- Cover for the service window in a microscope's flat back wall. The circuit board behind it should come out together with the cover.
- Datum: the window's centre.
- Window: 84 × 64 mm. Round it, the wall has four M3 threads at ±47 × ±37 mm.
- Board: 80 × 60 mm, with holes for M3 screws at ±35 × ±25 mm. It stands 8 mm in from the cover's outer face, on press-in standoffs that need a 4.2 mm hole.
- Load: only the board and its plugs.
- Visible from behind, and wiped with disinfectant.
- 150 a year.

This is a lid that doubles as the board's carrier, so a flat sheet does the job. I use 2 mm aluminium 5052-H32, laser cut with all its holes and painted.

The plate measures 104 × 84 mm with 5 mm corners. It overlaps the window by 10 mm all round, and the screws sit in the middle of that overlap. Each has a 3.4 mm hole, which leaves 0.4 mm for the scatter of the tapped holes.

Four 4.2 mm holes take the pressed-in standoffs. The board is then screwed to the plate on the bench. With 2 mm of room on each side it passes through the window, so four screws release cover and board together.

No folded rim is needed: the wall behind keeps the sheet flat.

The model, in OpenSCAD:

```openscad
// Board hatch.

$fn = 96;

eps = 0.01;

M3_CLEAR = 3.4;

HATCH = [104, 84];
HATCH_R = 5;
HATCH_T = 2;
HATCH_BOLTS = grid(47, 37);
HEAD_BOARD_HOLES = grid(35, 25);
HEAD_BOARD_HOLE_D = 4.2;

function grid(x, y) = [for (a = [-x, x], b = [-y, y]) [a, b]];

module rounded_rect(size, r) {
    offset(r)
        square([size.x - 2 * r, size.y - 2 * r], center = true);
}

module holes(d, spots) {
    for (p = spots)
        translate([p.x, p.y, -eps])
            cylinder(d = d, h = HATCH_T + 2 * eps);
}

module board_hatch() {
    difference() {
        linear_extrude(HATCH_T)
            rounded_rect(HATCH, HATCH_R);
        holes(M3_CLEAR, HATCH_BOLTS);
        holes(HEAD_BOARD_HOLE_D, HEAD_BOARD_HOLES);
    }
}

board_hatch();
```
